Each end of a quartz furnace tube is sealed in a metal collar. The cap closes the collar, squeezes its seals and connects the gas pipe.

From the collar's end face:

- The collar's bore is 34.4 mm and 15.3 mm deep. It holds two O-rings and a pressure ring, which must be pressed to a length of 11.3 mm, no further.
- The collar is 62 mm across, with three M4 threads for the cap, equally spaced on a 52 mm circle.
- The tube, 25 mm outside with a 2 mm wall, projects up to 2.5 mm out of the collar. It must rest on a PTFE ring, 26.1 mm outside and 1 mm thick, that stays in the cap.
- A gas pipe with a spigot 9.9 mm across and 3 mm long is welded on centrally, leak-tight.
- At one end of the tube, a bracket with a 42 mm hole locates the cap.

The gas side sees vacuum and up to 0.3 bar gauge. 300 a year.

The seals need a definite squeeze, so metal must stop the cap. A spigot of 34.2 mm enters the collar by 4 mm, which leaves exactly 11.3 mm for the stack. A 41 mm shoulder then meets the collar's face. The outer rims stay 1.5 mm apart, so the screws pull on the shoulder and not on the rims.

At 0.3 bar the gas pushes with 0.03 x 929 mm² = 28 N, which is little for three M4 screws. Their holes are 4.5 mm in a plate 62 mm across and 6 mm thick.

Inside, a 26 mm bore takes the tube with 0.5 mm all round. The PTFE ring is pressed in at its floor, so the tube's end never stands on steel. An 8 mm passage leads on to a socket of 10 mm, 3 mm deep, which centres the pipe for TIG welding. The low 41 mm boss around it fits the bracket's hole.

I turn it from 304 bar. All the seal side comes from one chucking, so spigot, bore and shoulder run true.

The model, in OpenSCAD:

```openscad
// Flange cap. Its spigot presses the O-rings until its shoulder meets the collar.
// z = 0 is the outer face of the rim, and z points into the collar, whose end face lies at z = 7.5.

$fn = 180;
eps = 0.01;

CLEAR_M4 = 4.5;
TUBE_D = 25;
FLANGE_D = 62;
FLANGE_T = 6;
FLANGE_GAP = 1.5;
FLANGE_PCD = 52;
COLLAR_D = 41;
CAP_LEAD_IN = [0.5, 0.9];
TUBE_END = 5;
SEAL_BORE = 34.4;
SEAL_START = 11.5;
FLANGE_SCREWS = [0, 120, 240];
BOSS_H = 2;
SPIGOT_D = 10;
SPIGOT_L = 3;
CAP_BORE = 8;
TUBE_SEAT_T = 1;

r = FLANGE_D / 2;
boss = COLLAR_D / 2;
spigot = SEAL_BORE / 2 - 0.1;
bore = TUBE_D / 2 + 0.5;
stop = FLANGE_T + FLANGE_GAP;
seat = TUBE_END - TUBE_SEAT_T;

module body() {
    rotate_extrude()
        polygon([
            [SPIGOT_D / 2, -BOSS_H],
            [boss, -BOSS_H],
            [boss, 0],
            [r - 0.5, 0],
            [r, 0.5],
            [r, FLANGE_T - 0.5],
            [r - 0.5, FLANGE_T],
            [boss, FLANGE_T],
            [boss, stop],
            [spigot, stop],
            [spigot, SEAL_START - 0.3],
            [spigot - 0.3, SEAL_START],
            [bore + CAP_LEAD_IN[0], SEAL_START],
            [bore, SEAL_START - CAP_LEAD_IN[1]],
            [bore, seat],
            [CAP_BORE / 2, seat],
            [CAP_BORE / 2, SPIGOT_L - BOSS_H],
            [SPIGOT_D / 2, SPIGOT_L - BOSS_H]
        ]);
}

module screw_holes() {
    for (a = FLANGE_SCREWS)
        rotate([0, 0, a])
            translate([FLANGE_PCD / 2, 0, -eps])
                cylinder(d = CLEAR_M4, h = FLANGE_T + 2 * eps);
}

difference() {
    body();
    screw_holes();
}
```
